Design the metal guard that shields a busway joint from above; the same piece, turned over, shields it from below. Heights are from the housing's mid-height, lengths from its end face.

- Seat: two end blocks, flush with the end face, 32.5 to 55.5 either side of the centreline. Each has an M6 thread 44 out and 25 up.
- Joint: 88 clear between the two guards, each 110 wide and reaching to 125. Below only, an insulator 9 thick lies between the outer bar and the guard and starts at 33.
- Bars: their pressed stack leaves the housing up to 13.5 high. Bare live tips reach 33 high and need 8 of air.
- The guard also backs sealant in the housing's open trough, 53 wide, from 17.5 up.
- A 2 mm copper earth link lies on the upper guard's front, up to 36 high, under the same screws. Fault current of 18 kA for 1 s crosses the guard into the blocks.
- Indoors, IP54 once joined. 8,000 a year.

At 8,000 a year a progressive die pays, so the plate is stamped from 3 mm 5052-H32. The strip is as wide as the plate, 110 mm. Both bends then lie across the rolling direction, and the sides need no trimming.

The plate has an upright leg, a 14 degree ramp and a flat tongue. The leg starts 15.5 from mid-height, 2 mm clear of the stack, and closes the lower part of the trough as a dam for the sealant. Its two 6.6 mm holes sit 6 mm below the bend, two thicknesses, so that bending doesn't pull them oval. The leg stays upright far enough for the earth link to lie flat under the screws.

The ramp ends about 28 mm out, before the insulator at 33. From there the tongue's inner face is 44 from mid-height, half of the 88, and 11 mm from the live tips. Bends have a 4 mm inside radius, and the tongue's corners 8 mm.

Tin plating keeps the faces conductive where earth current crosses to the blocks.

The part in OpenSCAD (millimetres):

```openscad
// End plate. Leg, ramp and tongue. The leg's back lies on y = 0, and z = 0 is the housing's middle.

$fn = 96;

HOUSING_W = 111;
WEB_T = 3;
BAR_W = 55;
TURN_T = 0.125;  // a turn of class B polyester film, or a half-lapped pass of tape
FILM_TURNS = 4;  // of a live bar's sleeve
EDGE_ROOM = 1.5;  // between the insulated bars and each web
PLATE_W = 110;  // 0.5 inside the blocks' faces, where the joint covers' gaskets close on the edges
PLATE_L = 125;
PLATE_T = 3;
PLATE_GAP = 88;  // clear height, which centres the joint pack
PLATE_THROAT = 31;  // between the legs of the upper and the lower plate
PLATE_CREASE = 28;  // where the ramp ends, beyond the housing's end
PLATE_RAMP = 14;
PLATE_BEND_R = 4;
PLATE_CORNER_R = 8;
PLATE_ROWS = 50;  // keeps the holes two thicknesses from the bend
SCREW_HOLE = 6.6;  // ISO 273
FILM_T = FILM_TURNS * TURN_T;
ROOM_W = BAR_W + 2 * (FILM_T + EDGE_ROOM);
WEB_FACE = ROOM_W / 2 + WEB_T;
BLOCK_W = HOUSING_W / 2 - WEB_FACE;
BLOCK_SPAN = HOUSING_W - BLOCK_W;
PLATE_KNEE = (PLATE_GAP + PLATE_T) / 2 - (PLATE_CREASE - PLATE_T / 2) * tan(PLATE_RAMP);

leg = PLATE_T / 2;
tongue = (PLATE_GAP + PLATE_T) / 2;
eps = 0.1;
over = 20;  // how far the bent sheet runs past its outline before it is trimmed

// The area under the sheet's middle line, drawn in by the middle line's bend radius
module bend_core() {
    offset(delta = -(PLATE_BEND_R + PLATE_T / 2))
        polygon([
            [leg, PLATE_THROAT / 2 - over],
            [leg, PLATE_KNEE],
            [PLATE_CREASE, tongue],
            [PLATE_L + over, tongue],
            [PLATE_L + over, PLATE_THROAT / 2 - over]
        ]);
}

module bent_sheet() {
    rotate([90, 0, 90])
        linear_extrude(PLATE_W + 2 * eps, center = true)
            difference() {
                offset(r = PLATE_BEND_R + PLATE_T) bend_core();
                offset(r = PLATE_BEND_R) bend_core();
            }
}

// Plan view, with the tongue's corners rounded
module outline() {
    hull() {
        translate([-PLATE_W / 2, -eps])
            square([PLATE_W, PLATE_T]);
        for (side = [-1, 1])
            translate([side * (PLATE_W / 2 - PLATE_CORNER_R), PLATE_L - PLATE_CORNER_R])
                circle(PLATE_CORNER_R);
    }
}

difference() {
    intersection() {
        bent_sheet();
        translate([0, 0, PLATE_THROAT / 2])
            linear_extrude(PLATE_GAP / 2)
                outline();
    }
    for (side = [-1, 1])
        translate([side * BLOCK_SPAN / 2, -eps, PLATE_ROWS / 2])
            rotate([-90, 0, 0])
                cylinder(h = PLATE_T + 2 * eps, r = SCREW_HOLE / 2);
}
```
